- Job: locks a 0.15 kg battery pack into its dock on a walking aid. The pack's far end is hooked; this end swings down and must snap in by itself.
- Datum: the dock's floor under the pivot; x toward the pack, y the way it opens, z up.
- Pivot: a 2 mm pin along x, 3 mm up, between lugs 5.3 mm apart that are centred at x = -0.9.
- The pack's ledge faces up at z = 11, from y = -1.5 to 0.8 and x = 4.3 to 8.2. The bay above it ends at x = 8.2, y = 7.7 and z = 16.4.
- Spring: 4.2 mm across, at y = 8, 8 mm high when shut, pushing up with about 6 N.
- A thumb works it through a slot 4.4 mm wide, from y = -4.4 to 8.8, with 3 to 5 N. The slot is in a cowl whose outside is about 17 mm up there. Under the cowl a screw boss 4.7 mm across stands on the floor at x = 0.6 and y = 15.2.
- Load: at most 29 N upward, if the whole pack hangs on it in a 20 g jolt.
- 6,000 a year; dust and rain.

A pull on the pack must not open the lock. The tooth overlaps the ledge from y = -0.8 to 0.8, straight over the pivot, so an upward pull has no lever arm to turn it.

The stem is 20 mm high. The spring's 6 N at 8 mm then needs about 3 N from a thumb 17 mm above the pin, rising to about 5 N when open. At 15 degrees of swing the tooth moves back 2.1 mm and clears the ledge by 0.5 mm. The foot's heel and toe land on the floor at the two ends of that swing, so they are the stops.

On top, the tooth slopes at 43 degrees and reaches 2.2 mm past the ledge's edge. The pack's edge wedges it aside on the way down.

Acetal slides well on pin and pack without grease. The 29 N jolt bends the tooth's root to about 27 MPa, less than half its strength. Tooth and pivot hole both lie along x, so a plain two-plate mould makes the latch in one piece.

CAD program (CadQuery, mm):

```python
"""Latch. A thumb rocks it with 3 to 5 N. Its heel lands on the dock's floor when it is shut, and its toe when it is open; the pack's edge wedges the tooth aside."""

import math
import cadquery as cq

DRAFT = 1

LATCH_X, LATCH_STEM = (-2.8, 1), (4, 20)
PIVOT_Z = 3
LATCH_PIN = (2, 8)
LATCH_HUB = (5.2, 0.6)
LATCH_SWING = 15
LEDGE_Y, LEDGE_Z, CATCH_DEPTH, CATCH_PLAY, TOOTH_END, TOOTH_H, TOOTH_RAMP = 0.8, 11, 1.6, 0.15, 7.3, 4.5, 43  # the ramp reaches 2.2 past the ledge's edge, more than a pack can stray
SPRING_Y = 8
SPRING_Z = 8
LATCH_MIDDLE = sum(LATCH_X) / 2
LATCH_SPRING = {"wire": 0.5, "outer": 4.2, "active_coils": 7, "free_length": 12, "fitted_length": SPRING_Z}

(x0, x1), (half, top), swing, seat = LATCH_X, LATCH_STEM, math.radians(LATCH_SWING), LATCH_SPRING["outer"] / 2 + 0.3
toe = (half - 0.5, PIVOT_Z - (PIVOT_Z - (half - 0.5) * math.sin(swing)) / math.cos(swing))
arm = [(toe[0], SPRING_Z - 1), (SPRING_Y - seat, SPRING_Z - 1), (SPRING_Y - seat, SPRING_Z), (SPRING_Y + seat, SPRING_Z), (SPRING_Y + seat, SPRING_Z - 1), (SPRING_Y + seat + 1, SPRING_Z - 1),
       (SPRING_Y + seat + 1, SPRING_Z + 2), (half, SPRING_Z + 3.5)]
tip, under = LEDGE_Y - CATCH_DEPTH, LEDGE_Z + CATCH_PLAY
crest = tip + (TOOTH_H - 0.4) * math.tan(math.radians(TOOTH_RAMP))

profile = (
    cq.Sketch()
    .polygon([(-half, 0), (-half / 2, 0), toe, *arm, (half, top), (-half, top), (-half, 0)])
    .vertices(">Y")
    .fillet(2)
    .reset()
    .vertices(cq.selectors.NearestToPointSelector((*arm[-2], 0)) + cq.selectors.NearestToPointSelector((*arm[-1], 0)))
    .fillet(1)
    .reset()
)
body = cq.Workplane("YZ", origin=(x0, 0, 0)).placeSketch(profile).extrude(x1 - x0, taper=DRAFT / 2)
tooth = (
    cq.Workplane("YZ", origin=(x1, 0, 0))
    .polyline([(tip, under), (toe[0], under), (toe[0], under + TOOTH_H), (crest, under + TOOTH_H), (tip, under + 0.4)])
    .close()
    .extrude(TOOTH_END - x1, taper=DRAFT / 2)
)
pivot = cq.Workplane("YZ", origin=(LATCH_MIDDLE, 0, PIVOT_Z))
hub = pivot.circle(LATCH_HUB[0] / 2).extrude((x1 - x0) / 2 + LATCH_HUB[1], both=True)
bore = pivot.circle((LATCH_PIN[0] + 0.1) / 2).extrude(x1 - x0 + 2 * LATCH_HUB[1], both=True)

result = body.union(tooth).union(hub).cut(bore)
```
